Inside a robot's pedestal, this part holds a servo motor below and a strain-wave reducer above on one axis, with the reducer's flange face 16 mm above the motor's. The motor has a Ø50 pilot 3 mm high and four M4 screws on Ø70, the first at 45°, coming from below; the reducer has a Ø85 pilot 3 mm high and ten M5 screws on Ø96, the first at 18°, which run on down into the aluminium pedestal's ledge, under a Ø108 bore. The screws' clamping must pass 137 N m, the reducer's grease must not escape past either joint (O-rings of 1.5 mm cord, 50 and 70 mm inside, are at hand), temperature varies by some 40 K, and 600 are made a year.

Everything here is round and must run true, so the part is turned, with both pilots and the outside on one axis. C45 expands like the steel reducer. With an aluminium seat the fit would change by about 85 × 0.000011 × 40 = 0.04 mm over the temperature range, as much as the play that the pilot has.

The disc is 16 mm thick, as the drive requires, and Ø107.9 to drop into the pedestal. Ten 5.5 mm holes let the long screws through; each carries 137 / 0.048 / 10 = 285 N of twist by friction.

Each O-ring gets 1.15 mm of height, which squeezes its cord by 23%. One lies round the motor's pilot, the other under the end of the reducer's. The M4 threads are blind and end below the upper O-ring's floor, so that no grease finds a way out through them.

CAD program (build123d, mm):

```python
"""J1 reducer seat. z is measured up from the underside of the robot's foot: the motor's flange face is at 125, the reducer's at 141."""

import math
from typing import NamedTuple
from build123d import *

UP = (0, 0, 1)
UNDER_TOP = (Align.CENTER, Align.CENTER, Align.MAX)
PITCH = {3: 0.5, 4: 0.7, 5: 0.8, 6: 1, 8: 1.25}
CLEAR = {3: 3.4, 4: 4.5, 5: 5.5, 6: 6.6, 8: 9, 10: 11}
DRILL_POINT = 0.3  # height of a drill's cone, in diameters
SPIGOT_PLAY = 0.08
LEAD_IN = 0.5


class Turned(NamedTuple):
    """A stepped round piece about z: steps are (diameter, up to z)."""
    start: float
    outside: list
    bore: list = []
    chamfer: float = LEAD_IN


class Holes(NamedTuple):
    """Like holes: their mouths and the way the drill goes. head is a counterbore (diameter, depth), sink a countersink's diameter."""
    at: list
    way: tuple
    d: float
    depth: float
    kind: str = "drill"
    blind: bool = False
    head: tuple = ()
    sink: float = 0
    pitch: float = 0


class Motor(NamedTuple):
    side: float
    length: float
    brake: float
    pilot: float
    circle: float
    screws: int
    shaft: float
    shaft_length: float


class Reducer(NamedTuple):
    """A strain-wave unit, measured from its output face toward the motor."""
    ratio: int
    boss: float
    boss_height: float
    hub: float
    case: float
    flange: float
    length: float
    pilot: float
    cup: float
    motor_gap: float
    circle: float
    count: int
    screw: int
    out_circle: float
    out_screw: int
    o_ring: float
    out_pilot: float


def tapped(at, way, d, depth, blind=False, pitch=0):
    return Holes(at, way, d, depth, "tap", blind, pitch=pitch or PITCH[d])


def circle_of(diameter, count, z, first=0.0, x=0.0):
    turns = [math.radians(first + 360 * k / count) for k in range(count)]
    return [(x + diameter / 2 * math.cos(t), diameter / 2 * math.sin(t), z) for t in turns]


INNER_Z = 184
MOTOR_400W = Motor(60, 72, 0, 50, 70, 4, 14, 30)  # IEC-style 60 mm servo flange
SIZE_25 = Reducer(80, 72, 12.5, 23, 86, 107, 46, 85, 62.5, 16, 96, 10, 5, 42, 8, 70, 20)  # CSF-25-2UH and its like
REDUCER_PILOT_H = 3
OUTPUT_SUNK = 3
O_RING_ROOM = 1.15
O_RING_WIDTH = 1.9
STACK_D = 108
J1_OUTPUT_Z = INNER_Z + OUTPUT_SUNK
J1_INPUT_Z = J1_OUTPUT_Z - SIZE_25.length
J1_MOTOR_Z = J1_INPUT_Z - SIZE_25.motor_gap
J1_FIRST_SCREW = 18
J1_SEAT = Turned(J1_MOTOR_Z, [(STACK_D - SPIGOT_PLAY, J1_INPUT_Z)],
                 [(MOTOR_400W.pilot + 2 * O_RING_WIDTH, J1_MOTOR_Z + O_RING_ROOM), (MOTOR_400W.pilot, J1_INPUT_Z - REDUCER_PILOT_H - O_RING_ROOM),
                  (SIZE_25.o_ring + 2 * O_RING_WIDTH, J1_INPUT_Z - REDUCER_PILOT_H - 0.2), (SIZE_25.pilot, J1_INPUT_Z)])
J1_SEAT_HOLES = {"stack": Holes(circle_of(SIZE_25.circle, SIZE_25.count, J1_MOTOR_Z, J1_FIRST_SCREW), UP, CLEAR[5], SIZE_25.motor_gap),
                 "motor": tapped(circle_of(MOTOR_400W.circle, 4, J1_MOTOR_Z, 45), UP, 4, 7, True)}


def contour(piece, inner=False):
    """The outside or the bore of a turned piece as (radius, z), from its start to its end; standing corners are chamfered."""
    steps, sign = (piece.bore, 1) if inner else (piece.outside, -1)
    points, low = [], piece.start
    for k, (d, high) in enumerate(steps):
        ends = []
        for other in (k - 1, k + 1):
            rise = sign * (steps[other][0] - d) / 2 if 0 <= other < len(steps) else math.inf
            ends.append(min(piece.chamfer, 0.4 * rise, 0.4 * (high - low)) if rise > 0 else 0)
        points += [(d / 2 + sign * ends[0], low)] * bool(ends[0]) + [(d / 2, low + ends[0]), (d / 2, high - ends[1])] + [(d / 2 + sign * ends[1], high)] * bool(ends[1])
        low = high
    return points


def section_of(points):
    with BuildSketch(Plane.XZ) as section:
        Polygon(*points, align=None)
    return section.sketch


def half_section(piece):
    bore = contour(piece, True) or [(0, piece.start), (0, piece.outside[-1][1])]
    return section_of(contour(piece) + bore[::-1])


def mouths(holes, sunk=0.0):
    """A place at each hole, its z pointing out of the hole."""
    return [Plane(Vector(at) + Vector(holes.way) * sunk, z_dir=-Vector(holes.way)).location for at in holes.at]


def tap_drill(holes):
    return round(round((holes.d - holes.pitch) / 0.05) * 0.05, 2)


def pilot_depth(holes):
    """How deep the full diameter of a blind hole's drill goes."""
    return holes.depth + (3 * holes.pitch if holes.kind == "tap" else 1.5)


def drill(table):
    """Cuts a table of holes out of the part being built."""
    for holes in table.values():
        with Locations(*mouths(holes)):
            Cylinder(holes.d / 2, holes.depth, align=UNDER_TOP, mode=Mode.SUBTRACT)
            if holes.head:
                Cylinder(holes.head[0] / 2, holes.head[1], align=UNDER_TOP, mode=Mode.SUBTRACT)
            if holes.sink:
                Cone(holes.d / 2, holes.sink / 2, (holes.sink - holes.d) / 2, align=UNDER_TOP, mode=Mode.SUBTRACT)
        if holes.blind:
            pilot = tap_drill(holes) if holes.kind == "tap" else holes.d - 0.2 * (holes.kind == "ream")
            with Locations(*mouths(holes)):
                Cylinder(pilot / 2, pilot_depth(holes), align=UNDER_TOP, mode=Mode.SUBTRACT)
            with Locations(*mouths(holes, pilot_depth(holes))):
                Cone(0, pilot / 2, DRILL_POINT * pilot, align=UNDER_TOP, mode=Mode.SUBTRACT)


piece = J1_SEAT
holes = J1_SEAT_HOLES

with BuildPart() as part:
    revolve(half_section(piece), Axis.Z)
    drill(holes)

result = part.part
```
